- Closes the cable opening in the floor of a 1250 A switchgear cabinet and lets every cable in from below. Dust and splashes must stay out.
- Datum: the middle of the opening, which is 552 × 512 mm.
- Around it lies a foam ring, 600 × 560 mm outside and 24 mm wide. Twelve M6 nuts stand in the ring's middle line: at x = ±288 and ±96 on the long sides, at y = ±89.3 on the short ones. Over each nut a steel spacer, 12 mm wide and 2 mm thick, stands in the 3 mm foam.
- Power: 48 single cores, each in an M40 grommet with a 46 mm lip. They rise to three rows of terminals at y = -170, -30 and 80, sixteen a row, with poles at x = -60, 60, 180 and 300.
- Six protective conductors, also M40, go to an earth bar at y = 320. Two control cables need M20.
- The plate must be earthed.
- One a cabinet, 200 a year.

Each power core passes through its own hole, so the plate closes a ring round a single alternating current. In steel that ring would be magnetised and heat up. I use 3 mm 5052 aluminium, cut flat by laser. It stays bare, so that its screws earth it.

**Outline.** At 600 × 560 mm it covers the whole foam ring. Twelve 6.6 mm holes, 12 mm from the edge and at most 192 mm apart, take the screws. These clamp the plate on the spacers, so the foam is squeezed by a third and no more.

**Power entries.** The 40.3 mm holes are 55 mm apart, which leaves 9 mm between the grommets' lips. Each row of terminals has two rows of eight holes, 27.5 mm before and behind it, so the cores need little bending that way. Sideways the field runs from x = -137.5 to 247.5 mm. One more step toward the poles would put a hole at 302.5 mm, outside the opening.

**Other entries.** Six more 40.3 mm holes at y = 190 lie before the earth bar. Two of 20.3 mm at x = -230 keep the control cables apart from the power cores.

CAD program (build123d, mm):

```python
"""Gland plate. Aluminium, so that no steel closes round a single core. Gland holes M40 and M20."""

from build123d import *

GLAND_SIZE, GLAND_Y, GLAND_T, GLAND_RIM = (600, 560), -20, 3, 24
GLAND_SCREWS = [(i * (GLAND_SIZE[0] - GLAND_RIM) / 6, j * (GLAND_SIZE[1] - GLAND_RIM) / 6) for i in (-3, -1, 1, 3) for j in (-3, -1, 1, 3) if 3 in (abs(i), abs(j))]
CONTROL_ENTRIES = [(-230, 168), (-230, 224)]
DECK_PITCH, MAINS_Y = 90, -40
GENERATOR_Y = MAINS_Y + DECK_PITCH
BAR_T = 10
LOAD_SPAN = 130
CABLE_YS = (MAINS_Y - 2 * BAR_T - LOAD_SPAN, MAINS_Y - BAR_T, GENERATOR_Y + BAR_T)  # the terminals of load, mains and generator, from the cabinet's middle; the opening's middle lies at GLAND_Y
ENTRY_PITCH = 55
POWER_ENTRIES = [((i + 0.5) * ENTRY_PITCH, y + s * ENTRY_PITCH / 2 - GLAND_Y) for i in range(-3, 5) for y in CABLE_YS for s in (-1, 1)]
EARTH_ENTRIES = [((i + 0.5) * ENTRY_PITCH, 190) for i in range(-3, 3)]  # two protective conductors for each circuit, before the earth bar
CLEAR = {3: 3.4, 4: 4.5, 5: 5.5, 6: 6.6, 8: 9, 10: 11, 12: 13.5}
GLAND_HOLE = {20: 20.3, 40: 40.3}  # for metric glands and grommets, EN 62444
CUT = Mode.SUBTRACT


def pads(places, w, h, r=0):
    with BuildSketch() as sketch:
        with Locations(*places):
            RectangleRounded(w, h, r) if r else Rectangle(w, h)
    return sketch.sketch


def pad(w, h, r=0):
    return pads([(0, 0)], w, h, r)


def discs(places, d):
    with BuildSketch() as sketch:
        with Locations(*places):
            Circle(d / 2)
    return sketch.sketch


def pierce(sketch):
    """Cuts the sketch right through the piece that is being built."""
    extrude(sketch, 1000, both=True, mode=CUT)


with BuildPart() as piece:
    extrude(pad(*GLAND_SIZE, 6), GLAND_T)
    pierce(discs(GLAND_SCREWS, CLEAR[6]))
    pierce(discs(POWER_ENTRIES + EARTH_ENTRIES, GLAND_HOLE[40]))
    pierce(discs(CONTROL_ENTRIES, GLAND_HOLE[20]))

result = piece.part
```
